This block closes the drive end of a linear module and holds its ball screw endwise. Datum: the frame's end face, y outward, x from the middle, z up from the base plate (mm).

- Frame: M3 threads at x ±21.8, z 16.5 and x ±19.5, z 4. The screw must find its own line at assembly.
- Screw axis: z 16. Two bearings, 15 outside and 10 long together, start at y 3. An M16 x 1 ring nut, 8 long, clamps their outer rings with its plain nose, 14.6 across and 3.5 long.
- Motor mount: 20 mm spigot, four M3 screws on a 26 circle. The 5 mm drive journal starts at y 30.5.
- Carriage side: two rubber stops with 4 mm long pegs for 4 mm holes at x ±10.5, z 11.3. Screw heads 4.7 wide and 1.4 high arrive at x ±11.5, z 18.5.
- On top, at z 25: a support 10.5 deep, with M3 screws at x ±12, y 5.25.

Thrust: 320 N lasting, 724 N at a stop; the stops bring 1,038 N. Yearly need: 2,000.

The bearing seat, the ring nut's thread and the motor's centring must share one axis. I open all three to the outer face, so one milling set-up cuts them. 6061 bar suits that and is light; it is anodised black.

The 15 mm seat ends on a 3 mm shoulder around a 12 mm bore. At 724 N the shoulder shears at 724/(π x 15 x 3) = 5 MPa. The thread starts behind the centring and runs 8 mm deep. The bearings go in through it, and its crests may stand at only 16 - 1.08 = 14.92 mm, which stops a 15 mm ring. So I have them bored to 15.1 mm after tapping, in the same set-up and over the thread's 8 mm only. The seat behind keeps its size, and the ring nut still has (16 - 15.1)/2 = 0.45 mm of thread height to hold on. The program draws the thread as a plain 16 mm hole, so a comment there calls for this bore.

The plate against the frame is 10.5 thick. A hub 29 wide takes the thread and the centring out to y 23.5, short of the journal. Above z 25 the hub starts 0.5 mm beyond the support, so the two don't touch.

The frame screws pass through 3.5 mm holes. That lets the block float 0.25 mm until the screw has centred it. Reliefs 6 wide and 2 deep take the carriage's screw heads, so that these don't strike the block when the rubber stops give.

CAD program (build123d, mm):

```python
"""Fixed block."""

import math
from build123d import *

M3 = 3
M3_CORE = 2.5
DRILL_POINT = 118
LEAD_IN = 0.3
AXIS_Z = 16  # the screw's height
END_SCREWS = [(side * x, z) for x, z in ((21.8, 16.5), (19.5, 4)) for side in (1, -1)]
CAP_SCREWS = [(side * 11.5, 18.5) for side in (1, -1)]
RING_D = 16
RING_THREAD = 8  # drawn at its full 16; the crests are bored to 15.1 after tapping, so that the bearings pass
FIXED_BEARING = (6, 15, 5, 8.9)
FIXED_SHOULDER = 3
BLOCK_W = 49
BLOCK_T = 10.5
BLOCK_LOW = 0.5
BLOCK_TOP = 25
BLOCK_CLEAR = 3.5  # the block floats on its screws, and is tightened where the ball screw has centred it
HEAD_RELIEF_D, HEAD_RELIEF = 6, 2  # takes the cap screws' heads, so that the buffers have their whole height to give
FLANGE_T, POCKET_RADII, POCKET_FLAT = 6, (5, 5, 4.5, 4.5), 0.5
MILLED_R = 2
FIXED_L, HUB_W, HUB_TOP, HUB_R, HUB_GAP = 23.5, 29, 30, 3, 0.5
SHOULDER_BORE = 12
CENTRING_D, CENTRING_DEPTH = 20, 2  # 20 H7 for the motor mount
MOTOR_PCD, MOTOR_THREAD, MOTOR_DRILL = 26, 6, 7.5
MOTOR_HOLES = [(i * MOTOR_PCD / 2 * math.sqrt(0.5), AXIS_Z + j * MOTOR_PCD / 2 * math.sqrt(0.5)) for j in (1, -1) for i in (1, -1)]
BUFFERS = [(side * 10.5, 11.3) for side in (1, -1)]
PEG_HOLE = 4
PEG_DRILL = 5
SUPPORT_SCREW_X = 12
SUPPORT_THREAD = 7.5
SUPPORT_DRILL = 9
LOW = (Align.CENTER, Align.CENTER, Align.MIN)
DOWN = (0, 0, -1)
FORE = (0, 1, 0)
AFT = (0, -1, 0)


def across(y):
    """The section plane at y: its own x and y are the module's x and z."""
    return Plane.XZ.offset(-y)


def at_y(y, spots):
    return [(x, y, z) for x, z in spots]


def point_length(d):
    return d / 2 / math.tan(math.radians(DRILL_POINT / 2))


def holes(mouths, way, *steps, lead=0.0, point=False):
    """Stepped holes from each mouth along way; steps are (diameter, depth), the widest first."""
    with Locations(*[Plane(origin=mouth, z_dir=way) for mouth in mouths]):
        for d, depth in steps:
            Cylinder(d / 2, depth, align=LOW, mode=Mode.SUBTRACT)
        if lead:
            Cone(steps[0][0] / 2 + lead, steps[0][0] / 2, lead, align=LOW, mode=Mode.SUBTRACT)
        if point:
            with Locations((0, 0, depth)):
                Cone(d / 2, 0, point_length(d), align=LOW, mode=Mode.SUBTRACT)


def screw_pockets():
    """Four pockets for the screw heads, open to the sides; the lower ones are open downward too."""
    with BuildSketch() as pockets:
        for (x, z), r in zip(END_SCREWS, POCKET_RADII):
            high = 2 * r if z > AXIS_Z else 4 * r
            with Locations((x + math.copysign(r, x), z + r - high / 2)):
                RectangleRounded(4 * r, high, r - POCKET_FLAT)
    return pockets.sketch


def block_holes(way):
    """Holes for the frame's screws, the rubber stops' pegs and the support's screws; way leads from the frame's end into the block."""
    holes(at_y(0, END_SCREWS), way, (BLOCK_CLEAR, FLANGE_T))
    holes(at_y(0, BUFFERS), way, (PEG_HOLE, PEG_DRILL), lead=LEAD_IN, point=True)
    under_support = [(side * SUPPORT_SCREW_X, way[1] * BLOCK_T / 2, BLOCK_TOP) for side in (1, -1)]
    holes(under_support, DOWN, (M3, SUPPORT_THREAD), (M3_CORE, SUPPORT_DRILL), point=True)


with BuildPart() as block:
    with BuildSketch(Plane.XZ):
        with Locations((0, BLOCK_LOW)):
            RectangleRounded(BLOCK_W, BLOCK_TOP - BLOCK_LOW, MILLED_R, align=(Align.CENTER, Align.MIN))
    extrude(amount=BLOCK_T, dir=FORE)
    extrude(across(BLOCK_T) * screw_pockets(), amount=BLOCK_T - FLANGE_T, dir=AFT, mode=Mode.SUBTRACT)
    with BuildSketch(across(BLOCK_T)):
        with Locations((0, BLOCK_LOW)):
            RectangleRounded(HUB_W, HUB_TOP - BLOCK_LOW, HUB_R, align=(Align.CENTER, Align.MIN))
    extrude(amount=FIXED_L - BLOCK_T, dir=FORE)
    with Locations((0, BLOCK_T, BLOCK_TOP)):  # room for the end of the support
        Box(HUB_W, 2 * HUB_GAP, HUB_TOP, align=LOW, mode=Mode.SUBTRACT)
    holes([(0, FIXED_L, AXIS_Z)], AFT, (CENTRING_D, CENTRING_DEPTH), (FIXED_BEARING[1], FIXED_L - FIXED_SHOULDER), (SHOULDER_BORE, FIXED_L), lead=LEAD_IN)
    holes([(0, FIXED_L - CENTRING_DEPTH, AXIS_Z)], AFT, (RING_D, RING_THREAD), lead=LEAD_IN)
    holes(at_y(0, CAP_SCREWS), FORE, (HEAD_RELIEF_D, HEAD_RELIEF))
    holes(at_y(FIXED_L, MOTOR_HOLES), AFT, (M3, MOTOR_THREAD), (M3_CORE, MOTOR_DRILL), point=True)
    block_holes(FORE)

result = block.part
```
